- The front half of a robot's head: hides a camera, lets it see out, and carries a lamp window.
- Datum: head's nodding axis at the midline; x sideways, y to the back, z up.
- Rear shell: meets it edge to edge in the plane y = -60. Half width there is 78 at z = -20 and 83 at z = 70 to 120, rounding in with R28 to the chin at z = -69 and R44 to the crown at z = 180.
- Head frame: end faces at x = ±72, taking 2.9 mm tapping screws at y = -68, z = 52 and 88.
- Camera: 14 across, looking forward at z = 54, its front at y = -146.
- Lamp window: separate clear piece, 13 wide and 30 high with round ends, centred at z = 88.
- Indoor use, light knocks. Yearly need: 5.

The camera must see through the shell, yet people shouldn't see the frame behind it. Clear resin, printed, polished and then tinted with smoke lacquer, does both and needs no mould for five pieces.

The shell is 2.5 mm thick and bulges to about y = -156, which leaves nearly 8 mm in front of the camera. Its cross-sections are half superellipses, fuller than an ellipse, so the face stays broad in front of the camera and lamp.

The tint would dim the lamp, so its window gets its own slot, 0.1 larger than the clear piece, which is glued in. Four bosses, 11 across, reach inward to the frame's end faces. The screw heads sink into them and clamp 5 mm of resin, thicker than the shell itself, which lowers the risk of cracking.

CAD program (CadQuery, mm):

```python
"""Visor."""

import math
import cadquery as cq

HEAD_ROWS = [(-69, 72, -142, 30), (-20, 78, -152, 44), (70, 83, -156, 52), (120, 83, -153, 50), (180, 80, -146, 42)]  # z, half width, front, back
HEAD_SEAM_Y, HEAD_FULLNESS, HEAD_WALL, CHIN_RADIUS, CROWN_RADIUS = -60, 3, 2.5, 28, 44
HEAD_BAR_HALF = 72
LAMP_Z = 88
LAMP_BOARD_Y = -130
LENS = (13, 30)
SCREW_SIZE, SCREW_GRIP = 2.9, 5
VISOR_SCREWS = [(HEAD_SEAM_Y - 8, z) for z in (52, 88)]  # y, z
Y = cq.Vector(0, 1, 0)


def polar(radius, angle):
    return radius * math.cos(math.radians(angle)), radius * math.sin(math.radians(angle))


def mirrored(points):
    """A whole outline from its half."""
    return points + [(-p[0], *p[1:]) for p in reversed(points) if p[0]]


def head_section(z, half, depth, overlap):
    """Half a superellipse from the seam to the face."""
    power = 2 / HEAD_FULLNESS
    quarter = [(half * math.cos(t) ** power, depth * math.sin(t) ** power) for t in map(math.radians, (0, 9, 25, 45, 65, 81))]
    points = [cq.Vector(x, HEAD_SEAM_Y + y, z) for x, y in mirrored([*quarter, (0, depth)])]
    points[0], points[-1] = points[0] + Y * overlap, points[-1] + Y * overlap
    step = (points[1] - points[0]).Length
    curve = cq.Edge.makeSpline(points, tangents=[Y * -step, Y * step], parameters=list(range(len(points))), scale=False)
    return cq.Wire.assembleEdges([curve, cq.Edge.makeLine(points[-1], points[0])])


def head_sections(wall):
    """Sections through HEAD_ROWS, rounded in at the chin and the crown."""
    def smooth(z, column):
        return sum(row[column] * math.prod((z - other[0]) / (row[0] - other[0]) for other in HEAD_ROWS if other is not row) for row in HEAD_ROWS)

    chin, crown = HEAD_ROWS[0][0] + CHIN_RADIUS, HEAD_ROWS[-1][0] - CROWN_RADIUS
    levels = [(chin - v, CHIN_RADIUS - u) for u, v in (polar(CHIN_RADIUS - wall, a) for a in (84, 63, 42, 21))]
    levels += [(chin + (crown - chin) * k / 14, wall) for k in range(15)]
    levels += [(crown + v, CROWN_RADIUS - u) for u, v in (polar(CROWN_RADIUS - wall, a) for a in (17, 34, 51, 68, 85))]
    return [head_section(z, smooth(z, 1) - less, smooth(z, 2) - HEAD_SEAM_Y + less, wall / 2) for z, less in levels]


def screw_cylinders(diameter, side, start, length):
    """Cylinders on the screw axes of one side, from x = start outwards."""
    return (
        cq.Workplane("YZ", origin=(side * start, 0, 0))
        .pushPoints(VISOR_SCREWS)
        .circle(diameter / 2)
        .extrude(side * length)
    )


def make_visor():
    inside = cq.Workplane(obj=cq.Solid.makeLoft(head_sections(HEAD_WALL)))
    visor = cq.Workplane(obj=cq.Solid.makeLoft(head_sections(0))).cut(inside, clean=False)

    for side in (1, -1):
        visor = (
            visor
            .union(screw_cylinders(11, side, HEAD_BAR_HALF, 9.5))
            .cut(screw_cylinders(SCREW_SIZE + 0.4, side, HEAD_BAR_HALF, SCREW_GRIP))
            .cut(screw_cylinders(2 * SCREW_SIZE + 0.6, side, HEAD_BAR_HALF + SCREW_GRIP, 10))
        )

    width, height = (size + 0.1 for size in LENS)
    lens = (
        cq.Workplane("XZ", origin=(0, LAMP_BOARD_Y, LAMP_Z))
        .slot2D(height, width, 90)
        .extrude(LAMP_BOARD_Y - (HEAD_ROWS[2][2] - 5))
    )
    return visor.cut(lens)


result = make_visor()
```
